This part turns with a small robot arm's waist and holds the two servos that lift the arm. Heights count from the turntable's face, on the waist axis.

- Turntable: a 36 mm pilot, 2 mm high, and four M4 screws on a 52 mm circle, one of them straight ahead.
- Shoulder axis: 44 mm up, level, running left to right.
- Servos: 28.5 mm wide and 34 mm thick, tails down, ending 35.25 mm below the axis. Their output faces look inward, 14 mm each side of the middle; the arm swings between them. Lowered all the way ahead, its 27 mm wide root comes down to 6.3 mm up, 49 mm ahead of the axis.
- Each takes M2.5 screws, 4 mm deep, in its front and rear flanks: 25 mm from the middle at 16 mm up, and 37 mm at 40 mm up.
- Each can stall at 4.1 Nm.
- Their leads plug in at the flanks, near the outer ends, 28 mm up.
- Six leads arrive at the rear and are clamped 37 mm behind the axis, by two M3 screws 22 mm apart.

Dry use. Yearly need: 50.

Four thin walls on a disc, with buttresses and notches, are printed in one piece at this number. PETG, filled solid, is printed on the disc.

The disc is 98 mm across and 8.75 mm thick, so the servos' tails stand on it. Between them a 29 mm wide strip is lowered to 5 mm, which gives the arm room.

Each servo sits between two 3 mm walls with 0.05 mm of play a side, held by four M2.5 screws. At stall, 4.1 Nm across the servo's 28.5 mm is 144 N up one flank and down the other. Two screws share each, so the plastic sees 72 / (2.5 × 3) = 10 MPa, which PETG bears. Walls printed upright are weakest across their layers at the foot, so each gets a buttress 24 mm high.

The outer edges are notched at the sockets. A small raised seat with two brass inserts takes the lead clamp and lifts the leads over a screw's head.

CAD program (CadQuery, mm):

```python
"""Shoulder cradle."""

import cadquery as cq

CLEAR = {2: 2.2, 2.2: 2.7, 2.5: 2.7, 3: 3.4, 4: 4.5, 5: 5.5}
INSERTS, INSERT_HOLES = {2.5: 4, 3: 4, 4: 6, 5: 7}, {2.5: 3.5, 3: 4, 4: 5.6, 5: 6.4}  # brass heat-set inserts: lengths, and their maker's holes
LEAD_IN = 0.5
CELL = 20
SERVO_HEAD = 11.25
SERVO_TAIL = 35.25
SERVO_W = 28.5
SERVO_T = 34
SERVO_LEVELS = (-11, -23)
SERVO_SIDE_X = (4, 28)
SOCKET_X = 16
HORN_T = 2
WAIST_Z = 72
SHOULDER_Z = 39
SUPPORT_T = 4
POST_H = 45
TOP_T = 3
RING_H = 12
RING_BOLT_R = 26
TOP_Z = SUPPORT_T + POST_H
RING_Z = TOP_Z + TOP_T
TURRET_FLANGE_T = 3
TURRET_PILOT_D = 36
CRADLE_Z = RING_Z + RING_H + TURRET_FLANGE_T
CRADLE_D, TOWER_T = 98, 3
CLAMP_BOLT_Y = 11
TURRET_CLAMP_X = -37
TURRET_CLAMP_Z = 2.6
CHEEK_T = 2
PAIR_Y = CELL / 2 + CHEEK_T + HORN_T  # the front faces of a servo pair

TOWER_GAP = SERVO_W / 2 + 0.05
CRADLE_BOLTS = [(PAIR_Y - SERVO_LEVELS[0], SHOULDER_Z - SERVO_SIDE_X[1]), (PAIR_Y - SERVO_LEVELS[1], SHOULDER_Z - SERVO_SIDE_X[0])]


def make_shoulder_cradle():
    """z = 0 lies on the lowered strip, 5 mm above the turntable's face; x points ahead."""
    bottom, floor, back, seat = CRADLE_Z - WAIST_Z, SHOULDER_Z - SERVO_TAIL, PAIR_Y + SERVO_T, TURRET_CLAMP_X
    front = PAIR_Y + 0.5

    plate = (
        cq.Workplane("XY", origin=(0, 0, bottom))
        .circle(CRADLE_D / 2)
        .circle((TURRET_PILOT_D + 0.3) / 2)
        .extrude(floor - bottom)
        .cut(cq.Workplane("XY").rect(2 * CRADLE_D, 2 * front).extrude(floor))
    )
    plate = (
        plate.copyWorkplane(cq.Workplane("XY", origin=(0, 0, floor)))
        .polarArray(RING_BOLT_R, 0, 360, 4)
        .cboreHole(CLEAR[4], 8.5, floor)
    )

    tower = cq.Workplane("XY", origin=(TOWER_GAP, front, bottom)).box(
        TOWER_T, back - front, SHOULDER_Z + SERVO_HEAD + 1 - bottom, centered=False
    )
    # Buttress at each wall's foot
    buttress = (
        cq.Workplane("XZ", origin=(0, back - 15.5, 0))
        .polyline([(TOWER_GAP + 1, floor), (TOWER_GAP + 18, floor), (TOWER_GAP + 1, floor + 24)])
        .close()
        .extrude(3.5)
    )
    bolts = cq.Workplane("YZ").pushPoints(CRADLE_BOLTS).circle(CLEAR[2.5] / 2).extrude(CRADLE_D)
    # notches for the bus leads
    socket = SHOULDER_Z - SOCKET_X
    notch = (
        cq.Workplane("YZ")
        .polyline([(back - 7, socket - 5), (back, socket - 5), (back, socket + 11), (back - 7, socket + 4)])
        .close()
        .extrude(CRADLE_D)
    )
    tower = tower.union(buttress).cut(bolts).cut(notch)
    towers = tower.mirror("YZ", union=True).mirror("XZ", union=True)

    # The seat of the leads' clamp, which lifts them over a screw's head
    clamp_seat = (
        cq.Workplane("XZ", origin=(0, front, 0))
        .polyline([(seat - 9, 0), (seat - 5, TURRET_CLAMP_Z), (seat + 5, TURRET_CLAMP_Z), (seat + 5, 0)])
        .close()
        .extrude(2 * front)
        .faces(">Z").edges("<X").fillet(4)
        .faces(">Z").edges(">X").fillet(1)
    )

    part = plate.union(towers).union(clamp_seat)
    # For heat-set inserts, with a lead-in that takes the melt
    return (
        part.copyWorkplane(cq.Workplane("XY", origin=(0, 0, TURRET_CLAMP_Z)))
        .pushPoints([(seat, CLAMP_BOLT_Y), (seat, -CLAMP_BOLT_Y)])
        .cskHole(INSERT_HOLES[3], INSERT_HOLES[3] + 2 * LEAD_IN, 90, depth=INSERTS[3] + 1)
    )


result = make_shoulder_cradle()
```
